- Carries a servo's turn through a robot's head shell to an antenna hub outside.
- Datum: the servo's axis, height 0 on its horn.
- Horn: 16 mm across, with four screw holes on a 12 mm circle. The 2 x 5 mm tapping screws have 3.8 mm heads and must enter the horn by 3 mm.
- Shell: a fixed hole of 10 mm, from height 10.5 to 12.5.
- Hub: its underside is at height 13. It needs a positive drive in a socket 4 mm deep and at most 8 mm across, and is held by a central 2 x 6 mm screw through 2 mm of hub.
- Stall torque 0.21 N m, both ways; the antenna is also turned by hand.
- 20,000 a year, two in each robot.

The screws set the flange: 16 mm across and 2 mm thick, so that 3 mm of each screw reaches the horn. Their heads leave a circle of 8.2 mm free in the middle, and a 7.4 mm stem fits inside it. The stem clears the shell's hole by 1.3 mm.

At height 13 it becomes a key 4 mm long with two flats, 5.6 mm apart. At stall, the flats carry about 0.21 / 0.0029 = 72 N on each driving half, some 9 MPa on average, which PC-ABS bears. A chamfer leads the hub on.

The part is moulded along its axis. A 4 mm core from the flange side keeps the stem from sinking, and a pilot hole from the far end takes the hub's screw. A 1.5 mm web is left between the two.

The model, in CadQuery:

```python
"""Antenna coupling."""

import math
import cadquery as cq

PLATE = 2  # inner mouldings
FINE_DRAFT = 0.6  # ribs, bosses and bores
LEAD_IN = 0.4
PILOT = {2: 1.6, 2.6: 2.1}  # for thread-forming screws
HORN_D = 16
HORN_CIRCLE = 12
HORN_CLEAR = 2.1
COUPLING_REACH, COUPLING_D, COUPLING_FLATS, COUPLING_IN = 13, 7.4, 5.6, 4


def tan(degrees):
    return math.tan(math.radians(degrees))


def bore(start, end, d):
    """A round core along Z that starts with diameter d, and narrows by its draft."""
    tip = d / 2 - abs(end - start) * tan(FINE_DRAFT)
    return (
        cq.Workplane("XZ")
        .polyline([(0, start), (d / 2, start), (tip, end), (0, end)])
        .close()
        .revolve(360, (0, 0), (0, 1))
    )


# The end of the coupling, with two flats that turn the hub.
coupling_key = (
    cq.Workplane("XY", origin=(0, 0, COUPLING_REACH))
    .circle((COUPLING_D - 0.3) / 2)
    .extrude(COUPLING_IN)
    .intersect(
        cq.Workplane("XY", origin=(0, 0, COUPLING_REACH))
        .rect(COUPLING_D + 2, COUPLING_FLATS)
        .extrude(COUPLING_IN)
    )
    .faces(">Z")
    .edges()
    .chamfer(LEAD_IN)
)

horn_holes = (
    cq.Workplane("XY")
    .polarArray(HORN_CIRCLE / 2, 45, 360, 4)
    .circle(HORN_CLEAR / 2)
    .extrude(PLATE)
)

# A hole with a lead-in at its mouth; one for a thread-forming screw has draft.
top = COUPLING_REACH + COUPLING_IN
lead_in = (
    cq.Workplane("XZ")
    .polyline([
        (0, top),
        (PILOT[2] / 2 + LEAD_IN, top),
        (PILOT[2] / 2, top - LEAD_IN),
        (0, top - LEAD_IN),
    ])
    .close()
    .revolve(360, (0, 0), (0, 1))
)

coupling = (
    cq.Workplane("XY")
    .circle(HORN_D / 2)
    .extrude(PLATE)
    .union(bore(PLATE, COUPLING_REACH, COUPLING_D))
    .union(coupling_key)
    .cut(horn_holes)
    .cut(bore(0, COUPLING_REACH - 3.5, 4))
    .cut(bore(top, top - 6, PILOT[2]))
    .cut(lead_in)
)

result = coupling
```
